Sixty turns of this shaft must turn a bronze wheel once: 60 right-hand teeth at 3.93 mm pitch, 14.5° pressure angle, 79 mm over the rim, 47.57 mm between axes. Along the shaft from the wheel's axis, a double-row bearing (12 x 32 x 15.9) begins at +30 mm, held by a 6 mm M12 x 1 lock nut; a 12 x 32 x 10 bearing begins at -35 mm, a 12 mm lip seal fills -43.8 to -36.8, and an 11 mm long coupling hub with a set screw ends at -56. It enters endwise through a 27 mm bore, runs in oil at 3,000 rpm, and takes 2.2 kN of thrust and 6.7 Nm; 1,200 a year.

One start gives the 60:1. The wheel's pitch diameter is 60 x 3.93 / π = 75.1 mm, so the centres leave 20 mm for the worm's. The lead angle is then 3.6°, low enough for friction to resist driving back.

The thread is 22.5 mm over its crests, which passes the 27 mm bore, and 30 mm long. The wheel's rim crosses the worm's pitch line over 24 mm, so the mesh is covered. Shoulders of 16.5 mm locate both bearings. Their seats are 12.01 mm for a light press, while the seal and coupling length is 11.99 mm, so that the bearing slides over it. A 1 mm flat takes the set screw.

I turn 31CrMoV9, nitride it 0.4 mm deep, grind the journals and polish the flanks; nitriding moves the thread very little. Stop-off paint keeps the lock nut's M12 x 1 thread soft: it is 0.5 mm thick at its pitch line, so a 0.4 mm case from both flanks would leave it brittle right through. The thinnest section that carries thrust is the 10.6 mm relief behind the lock nut's thread: 2,200 / 88 = 25 MPa, with the nut's clamping on top.

The model, in CadQuery:

```python
"""Worm shaft."""

from math import asin, cos, degrees, pi, radians, tan
import cadquery as cq

WORM_THREAD_D = 12
MODULE = 1.25
TEETH = 60
PRESSURE_ANGLE = 14.5
WORM_PD = 20
WORM_L = 30
HELIX = degrees(asin(MODULE / WORM_PD))
GEAR_PD = MODULE * TEETH / cos(radians(HELIX))
LEAD = pi * GEAR_PD / TEETH
WORM_D = WORM_PD + 2 * MODULE
WORM_ROOT = WORM_PD - 2.5 * MODULE
ROOT_GAP = LEAD / 2 - 2.5 * MODULE * tan(radians(PRESSURE_ANGLE))
SHAFT_D = 12
SHANK_D = 16.5
RADIAL_W = 10
WORM_ENDS, RADIAL_X, THRUST_X, FLAT_L, FLAT_DEPTH = (-56, 53.5), -35, 30, 9, 1
TIGHT_D, SLIP_D = SHAFT_D + 0.01, SHAFT_D - 0.01
RELIEF_D, RELIEF_Z, RELIEF_W = 10.6, 43.5, 2
CENTRE_HOLE, CENTRE_DEPTH = 3, 2.6


def worm_blank():
    (start, end), half = WORM_ENDS, WORM_L / 2
    # Half section through corners (diameter, z)
    corners = [
        (0, start + CENTRE_DEPTH),
        (CENTRE_HOLE, start),
        (SLIP_D - 2 * 0.8, start),
        (SLIP_D, start + 0.8),
        (SLIP_D, RADIAL_X),
        (TIGHT_D, RADIAL_X),
        (TIGHT_D, RADIAL_X + RADIAL_W),
        (SHANK_D, RADIAL_X + RADIAL_W),
        (SHANK_D, -half),
        (WORM_D - 2 * 2, -half),
        (WORM_D, -half + 2),
        (WORM_D, half - 2),
        (WORM_D - 2 * 2, half),
        (SHANK_D, half),
        (SHANK_D, THRUST_X),
        (TIGHT_D, THRUST_X),
        (TIGHT_D, RELIEF_Z),
        (RELIEF_D, RELIEF_Z),
        (RELIEF_D, RELIEF_Z + RELIEF_W),
        (WORM_THREAD_D, RELIEF_Z + RELIEF_W),
        (WORM_THREAD_D, end - 0.7),
        (WORM_THREAD_D - 2 * 0.7, end),
        (CENTRE_HOLE, end),
        (0, end - CENTRE_DEPTH),
    ]
    return (
        cq.Workplane("XZ")
        .polyline([(d / 2, z) for d, z in corners])
        .close()
        .revolve(360, (0, 0, 0), (0, 1, 0))
    )


root, out = WORM_ROOT / 2, WORM_D / 2 + 0.3
wide = ROOT_GAP / 2 + (out - root) * tan(radians(PRESSURE_ANGLE))
path = cq.Wire.makeHelix(LEAD, LEAD, WORM_PD / 2)
one_turn = (
    cq.Workplane("XZ")
    .polyline([(root, -ROOT_GAP / 2), (out, -wide), (out, wide), (root, ROOT_GAP / 2)])
    .close()
    .sweep(path, isFrenet=True)
)

flat = cq.Workplane("XY", origin=(FLAT_DEPTH - SHAFT_D, 0, WORM_ENDS[0])).box(
    SHAFT_D, SHAFT_D, FLAT_L, centered=(True, True, False)
)
worm = worm_blank().cut(flat)
for turn in range(-4, 5):
    worm = worm.cut(one_turn.translate((0, 0, (turn - 0.5) * LEAD)))

result = worm
```
